This piece joins a rubber suction cup to a robot's vacuum port and houses a valve and a filter. Heights count from the face on which the cup's neck ends, positive toward the port.

- Port: G1/8 or Rp1/8, 8 mm deep, mouth not machined flat. Spanner: 13 mm.
- Cup: neck from 0 to -6.5 mm, 14.5 mm outside at 0, free bore 5 mm, opening to 8.4 mm over the last 3.2 mm toward 0. A PA6 ring girds it from -2 to -4 mm, in a groove 12.6 mm across. Below the neck lies a flat roof. Stay above -9.2 mm and within 9.6 mm across there.
- The cup must stay on at 45 N. Side load: 17.8 N at -19.2 mm.
- Valve disc: 4.7 mm across, 3.8 mm high, needs 0.3 mm play and 0.8 mm axial travel.
- Its seat, toward the port: 6.10 ±0.04 mm across, 4.6 mm long, pulled portward with 2.5 N.
- Filter sleeve, at the cup end: 4.60 ±0.04 mm across, 2.3 mm long, bore 3.4 mm, pushed cupward with 1.6 N.
- At most 5 g, 5 to 60 °C, 20,000 a year.

Everything here is round and on one axis, so the piece is turned from 6061-T6 bar. Only the two flats are milled. Its 1.2 cm³ weighs 3.3 g; brass would weigh 10 g.

The port has no flat face for a washer, so the thread is an R1/8 taper on a 7.5 mm stud. The stem is 6 mm, which stretches the 5 mm neck and seals it. Behind the neck an 8.6 mm barb carries the pull. Its crest is rounded to 0.5 mm, with no edge to cut rubber, and its nose, 7.6 mm across at the end face, enters the 8.4 mm funnel. The side load puts 17.8 × 19.2 / 19.0 = 18 MPa into the stem's root.

From the port end come a 6 mm H7 bore for the seat, a 5 mm chamber for the disc and a 3.4 mm passage. A 4.5 mm H7 bore takes the filter sleeve. Both sleeves are pressed against steps, so their depth needs no setting. The seat's bore leaves about 1.2 mm under the thread's root.

The model, in CadQuery:

```python
"""Fitting."""

import math
import cadquery as cq

SHOULDER_Z = 15.2  # this and ROOF_Z count from the cup's rim, 19.2 mm below the model's zero, where the neck ends
GROOVE_H = 2
BEAD_H = 2
ROOF_Z = 12.7  # the barb bears under the flat roof, well below the ring and the groove's root
COLLAR_D = 15
COLLAR_H = 5
COLLAR_TOP_D = 13.4
COLLAR_CHAMFER = 1.1  # its height
FLATS = 13  # for a 13 mm spanner
STUD_L = 7.5
STUD_ROOT_R = 0.2
TIP_D = 8.1
TIP_CHAMFER = 0.7  # its height
STEM_D = 6  # it squeezes the neck's wall by 13%
STEM_R = 0.3  # at its roots, and on the neck's lower edge
BARB_D = 8.6
BARB_L = 1.1  # it ends at -7.6 mm, 1.6 mm short of the limit inside the cup
BARB_ANGLE = 37  # its ramp, from the axis
BARB_R = 0.5  # one round crest from the ramp to the back, with no edge to cut the rubber
NOSE_R = 0.3
AIR_D = 3.4
RECESS_D = 7.7  # a spot face round the valve seat, on which the press's punch lands
RECESS_DEPTH = 0.1
SEAT_BORE = 6
CHAMBER_D = 5
FILTER_BORE = 4.5  # H7
LEAD_L = 0.3  # lead-ins of the bores and of what goes into them
LEAD_ANGLE = 25
THREAD_D = 9.728  # major diameter at the gauge plane
GAUGE_L = 4  # from the tip to the gauge plane
THREAD_PITCH = 0.907
THREAD_TAPER = 1 / 16  # on the diameter
THREAD_DEPTH = 0.581
THREAD_ANGLE = 55
THREAD_ROOT = 0.15  # the rounded root and crest are drawn as flats
THREAD_L = 6.7
THREAD_END_ANGLE = 150  # where the groove ends, about the axis
SEAT_H = 4.6
SLEEVE_H = 2.3
SLEEVE_SUNK = 0.1  # behind the nose
VALVE_H = 3.8  # long enough not to cock in the chamber
VALVE_LIFT = 0.8
CUP_H = SHOULDER_Z + GROOVE_H + BEAD_H
NECK_L = CUP_H - ROOF_Z
STEM_L = NECK_L + BARB_L
BARB_CORNER_D = BARB_D + 2 * BARB_R * (math.tan(math.radians(45 + BARB_ANGLE / 2)) - 1)  # where ramp and back would meet
NOSE_D = BARB_CORNER_D - 2 * BARB_L * math.tan(math.radians(BARB_ANGLE))
TIP_Z = COLLAR_H + STUD_L
LEAD_W = LEAD_L * math.tan(math.radians(LEAD_ANGLE))
SEAT_DEPTH = RECESS_DEPTH + SEAT_H
CHAMBER_DEPTH = SEAT_DEPTH + VALVE_LIFT + VALVE_H
FILTER_DEPTH = SLEEVE_SUNK + SLEEVE_H


def thread_major(from_tip):
    """Major diameter of the taper thread, so far from its tip."""
    return THREAD_D + (from_tip - GAUGE_L) * THREAD_TAPER


def corner(r, z):
    """The corner of a half section at this radius and height."""
    return cq.selectors.NearestToPointSelector((r, z, 0))


def thread_turn(from_tip):
    """One right-hand turn of the thread's groove, which rises and narrows toward the tip."""
    root, z = thread_major(from_tip) / 2 - THREAD_DEPTH, TIP_Z - from_tip
    height = THREAD_DEPTH + THREAD_ROOT / 2  # out past the crest
    mouth = THREAD_ROOT / 2 + height * math.tan(math.radians(THREAD_ANGLE / 2))
    slope = math.atan(THREAD_TAPER / 2)
    helix = cq.Wire.makeHelix(
        THREAD_PITCH,
        THREAD_PITCH / math.cos(slope),  # measured along the cone
        root,
        center=cq.Vector(0, 0, z),
        angle=-math.degrees(slope),
    )
    return (
        cq.Workplane("XZ")
        .polyline([
            (root, z - THREAD_ROOT / 2),
            (root + height, z - mouth),
            (root + height, z + mouth),
            (root, z + THREAD_ROOT / 2),
        ])
        .close()
        .sweep(helix, isFrenet=True)
    )


section = (
    cq.Sketch()
    .polygon([
        (0, -STEM_L),
        (NOSE_D / 2, -STEM_L),
        (BARB_CORNER_D / 2, -NECK_L),
        (STEM_D / 2, -NECK_L),
        (STEM_D / 2, 0),
        (COLLAR_D / 2, 0),
        (COLLAR_D / 2, COLLAR_H - COLLAR_CHAMFER),
        (COLLAR_TOP_D / 2, COLLAR_H),
        (thread_major(STUD_L) / 2, COLLAR_H),
        (thread_major(TIP_CHAMFER) / 2, TIP_Z - TIP_CHAMFER),
        (TIP_D / 2, TIP_Z),
        (0, TIP_Z),
        (0, -STEM_L),
    ])
    .vertices(corner(thread_major(STUD_L) / 2, COLLAR_H))
    .fillet(STUD_ROOT_R)
    .reset()
    .vertices(corner(NOSE_D / 2, -STEM_L))
    .fillet(NOSE_R)
    .reset()
    .vertices(corner(BARB_CORNER_D / 2, -NECK_L))
    .fillet(BARB_R)
    .reset()
    .vertices(corner(STEM_D / 2, -NECK_L) + corner(STEM_D / 2, 0))
    .fillet(STEM_R)
    .reset()
)
fitting = cq.Workplane("XZ").placeSketch(section).revolve(360, (0, 0, 0), (0, 1, 0))

# spanner flats
flats = cq.Workplane("XY").rarray(COLLAR_D, 1, 2, 1).rect(COLLAR_D - FLATS, COLLAR_D).extrude(COLLAR_H)
fitting = fitting.cut(flats)

# spot face, valve chamber and air passage
for diameter, depth in ((RECESS_D, RECESS_DEPTH), (CHAMBER_D, CHAMBER_DEPTH), (AIR_D, None)):
    fitting = fitting.faces(">Z").workplane(origin=(0, 0, TIP_Z)).hole(diameter, depth)

# bore of the valve seat
fitting = (
    fitting.faces(">Z")
    .workplane(offset=-RECESS_DEPTH, origin=(0, 0, TIP_Z))
    .cskHole(SEAT_BORE, SEAT_BORE + 2 * LEAD_W, 2 * LEAD_ANGLE, SEAT_H)
)

# bore of the filter sleeve
fitting = (
    fitting.faces("<Z")
    .workplane(origin=(0, 0, -STEM_L))
    .cskHole(FILTER_BORE, FILTER_BORE + 2 * LEAD_W, 2 * LEAD_ANGLE, FILTER_DEPTH)
)

for turn in range(math.ceil(THREAD_L / THREAD_PITCH)):
    groove = thread_turn(THREAD_L - turn * THREAD_PITCH)
    fitting = fitting.cut(groove.rotate((0, 0, 0), (0, 0, 1), THREAD_END_ANGLE))

result = fitting
```
